Six O-rings of 11 mm bore and 3 mm cord stand on edge in a row 22 mm long, and a slotted plate sits on top of them; the part wanted is the bar that runs through the rings and traps their tops against that plate. Relative to the rings' centres, its upper face is 4.9 mm up, and a fixed bar's upper face is 2.9 mm down; M3 screws through plate and bar at 16.5 mm either side of the middle also hold two 5 mm standoffs below, which carry a drone's camera. The camera sinks 1.7 mm at full thrust, the bar must catch 17 N on the fixed one if the rings tear, and 3,000 are needed yearly.

The bar's width follows from the pinch. Its upper edges should press 0.25 mm into the cord, so they must lie 5.75 mm from the ring's centre. With the face at 4.9 mm, half the width is √(5.75² − 4.9²) = 3 mm, so the bar is 6 mm wide.

Thickness takes away travel. At 2 mm the underside is 2.9 mm above the rings' centres, and 5.8 mm remain to the fixed bar, well over the 1.7 mm of sink. If the rings tear, the bar rests on the fixed one.

It is routed from 7075-T6 with a 2 mm bit, as a laser would leave fine cracks along this alloy's edges. It is then tumbled to round the edges that bear on silicone, and anodised. The ends swell slightly to a radius of 3.5 mm, which leaves 1.8 mm round the 3.4 mm screw holes and still threads easily through the rings.

CAD program (build123d, mm):

```python
"""Upper isolator bar. z = 0 is its underside, 2.9 mm above the rings' centres."""

from collections import defaultdict
from build123d import *

PLATE_T = 2  # the bar's thickness
SCREW_HOLE = 3.4
CORNER_R = 1.2  # least inside corner, for a 2 mm router bit
HANGER_PITCH = 33
BAR_W = 6
ISOLATOR_END_R = 3.5


def corners(sketch):
    """The vertices at which a sketch's outline has a kink."""
    ways = defaultdict(list)
    for edge in sketch.edges():
        for end in (0, 1):
            ways[tuple(round(v, 3) for v in edge @ end)].append(edge % end)
    kinks = [Vector(at) for at, (a, b) in ways.items() if abs(a.dot(b)) < 0.9999]
    return [v for v in sketch.vertices() if any((Vector(v) - at).length < 0.01 for at in kinks)]


def pair(pitch):
    return (-pitch / 2, pitch / 2)


HANGERS = [(x, 0) for x in pair(HANGER_PITCH)]

with BuildPart() as bar:
    with BuildSketch() as plan:
        Rectangle(HANGER_PITCH, BAR_W)
        with Locations(*HANGERS):
            Circle(ISOLATOR_END_R)
        fillet(corners(plan), CORNER_R)
    extrude(amount=PLATE_T)
    with Locations(*HANGERS):
        Hole(SCREW_HOLE / 2)

result = bar.part
```
